When someone leans on our 38 kg ward robot, something must touch the floor before it goes over. Eight identical feet hang under the chassis for this.

Each hangs from a 4 mm steel plate whose underside is 79 mm above the floor, at a 6.6 mm hole. Its lower end must stand 15 mm above the floor, so that it passes over door sills. At the tightest place a swivelling castor sweeps to within 15 mm of the hole's axis.

In the worst case one foot takes the whole weight, 370 N, and slides on vinyl with a drag of about 110 N. It must not mark the floor, and nothing metal may reach it. We need 12,000 a year.

Acetal slides on vinyl without marking it and turns cleanly from rod. The plate and the floor gap fix the length at 79 - 15 = 64 mm. A 24 mm rod stays 3 mm clear of the castor.

An M6 screw holds the skid, and its head must stay off the floor. A 13 mm bore therefore runs 53 mm up from the foot and leaves an 11 mm web under the plate, with a 6.6 mm hole. This also keeps the screw short.

The foot has a 3 mm chamfer, so that it rides up on an edge instead of catching. The ring that is left, 18 mm outside and 13 mm inside, carries 370 N at 370 / 122 = 3 MPa. The drag bends the tube at the web with 110 N x 53 mm / 1,240 mm³ = 4.7 MPa. Both are low for acetal.

The part in FreeCAD (millimetres):

```python
"""Skid, the way up that it hangs. The origin is the middle of its lower end, 15 mm above the floor, and z points up."""

import FreeCAD as App
import Part
from FreeCAD import Vector

CLEAR = {2.2: 2.6, 2.5: 2.9, 3: 3.4, 3.5: 3.9, 4: 4.5, 5: 5.5, 6: 6.6}  # clearance holes
WHEEL_D = 140
AXLE_FLATS = 18
CHASSIS_Z = WHEEL_D / 2 + AXLE_FLATS / 2
SKID_D = 24
SKID_GAP = 15

SKID_LONG, SKID_WEB, SKID_BORE, SKID_NOSE = CHASSIS_Z - SKID_GAP, 11, 13, 3


def make_skid():
    skid = Part.makeCylinder(SKID_D / 2, SKID_LONG)
    nose = [e for e in skid.Edges if abs(e.CenterOfMass.z) < 1e-6]
    skid = skid.makeChamfer(SKID_NOSE, nose)
    bore = Part.makeCylinder(SKID_BORE / 2, SKID_LONG - SKID_WEB)
    hole = Part.makeCylinder(CLEAR[6] / 2, SKID_LONG)
    return skid.cut(bore).cut(hole).removeSplitter()


result = make_skid()
Part.show(result)
```
